- Holds a name badge from behind, across one open cell of a server bezel's grille.
- Datum: the cell's centre; x along the bezel, y up, z back from the bezel's front.
- Grille: the cell is a hexagon with corners on the x axis, 47 mm apart at the rear. From each corner a web runs outward along x, 5.8 mm wide at its rear face (z 16) and 6.4 mm at z 8. M2 tapped holes lie in those rear faces at (±26.8, 0).
- Badge: two bosses, 4.4 mm across, at (±9, 0), rear faces at z 8, taking 2.2 × 7 mm screws that need 5 mm of grip.
- Chassis at z 20; the M2 heads are 1.6 mm high.
- Block as little air as possible.
- Indoors, UL 94 V-0. Yearly number: 100,000.

The grille's holes are at z 16 and the badge's bosses end at z 8, so the strip steps forward by 8 mm between them. It is a PC-ABS V0 moulding, 2 mm thick throughout. The steps slope, which gives them draft, and the parting follows the stepped rear face.

- At 2 mm, a 7 mm badge screw keeps 5 mm in the boss, and the M2 heads end at z 19.6, clear of the chassis.
- The strip is 87 × 11 mm. The width covers the screw heads and leaves most of the cell open.
- The low part runs to about x ±16, which leaves room round the badge screws at ±9.
- Beyond x ±31, skirts reach down both sides of the web with 6.9 mm between their tips, so the strip cannot turn far on its screws.

CAD program (CadQuery, mm):

```python
"""Backing strip."""

from math import cos, radians
import cadquery as cq

DRAFT = 1
GAP = 0.2
CELL = 46.5
WEB = 5.8
WEB_REAR = 16
CORED = 2.5  # clearance holes for the M2 and the 2.2 mm screws
SIDE = CELL / 2 / cos(radians(30))
STRIP_L, STRIP_W, STRIP_WALL, STRIP_STEP, STRIP_LOW, SKIRT_X = 87, 11, 2, 17, 8, 31
STRIP_SCREWS, BADGE_SCREWS = [(-SIDE, 0), (SIDE, 0)], [(-9, 0), (9, 0)]


def block(x0, x1, width, z0, z1, draft=DRAFT, radius=0):
    """A drafted block from x0 to x1, drawn from z0 to z1 and narrowing on the way; radius rounds its corners."""
    plan = cq.Sketch().push([((x0 + x1) / 2, 0)]).rect(x1 - x0, width).reset()
    if radius:
        plan = plan.vertices().fillet(radius).reset()
    solid = cq.Workplane("XY").placeSketch(plan).extrude(abs(z1 - z0), taper=draft)
    return (solid if z1 > z0 else solid.mirror("XY")).translate((0, 0, z0))


def about_y(half):
    return half + [(-x, y) for x, y in reversed(half)]


def strip_profile(drop=0):
    """What lies in front of the backing strip's stepped rear face, or with a drop in front of its front face."""
    top, low, step = WEB_REAR + STRIP_WALL - drop, STRIP_LOW + STRIP_WALL - drop, STRIP_STEP + 0.8 * drop
    corners = about_y([(step - 1.5, low), (step, top), (STRIP_L, top), (STRIP_L, 0)])
    outline = cq.Sketch().polygon(corners + corners[:1])
    for x, y, r in [(step - 1.5, low, 0.6 + drop), (step, top, 0.6 + (STRIP_WALL - drop) / 2)]:
        for side in (x, -x):
            outline = outline.vertices(cq.selectors.NearestToPointSelector((side, y, 0))).fillet(r).reset()
    return cq.Workplane("XZ").placeSketch(outline).extrude(STRIP_L, both=True)


# skirts straddle the webs
skirt = block(SKIRT_X, STRIP_L, 2 * STRIP_W, WEB_REAR, STRIP_LOW).cut(
    block(0, STRIP_L + 1, WEB + 7 * GAP, 0, WEB_REAR)
)
screw_holes = (
    cq.Workplane("XY")
    .pushPoints(STRIP_SCREWS + BADGE_SCREWS)
    .circle(CORED / 2)
    .extrude(WEB_REAR + 2 * STRIP_WALL)
)

strip = (
    strip_profile()
    .cut(strip_profile(STRIP_WALL))
    .union(skirt)
    .union(skirt.rotate((0, 0, 0), (0, 0, 1), 180))
    .intersect(block(-STRIP_L / 2, STRIP_L / 2, STRIP_W, WEB_REAR + STRIP_WALL, 0, radius=1.5))
    .cut(screw_holes)
)

result = strip
```
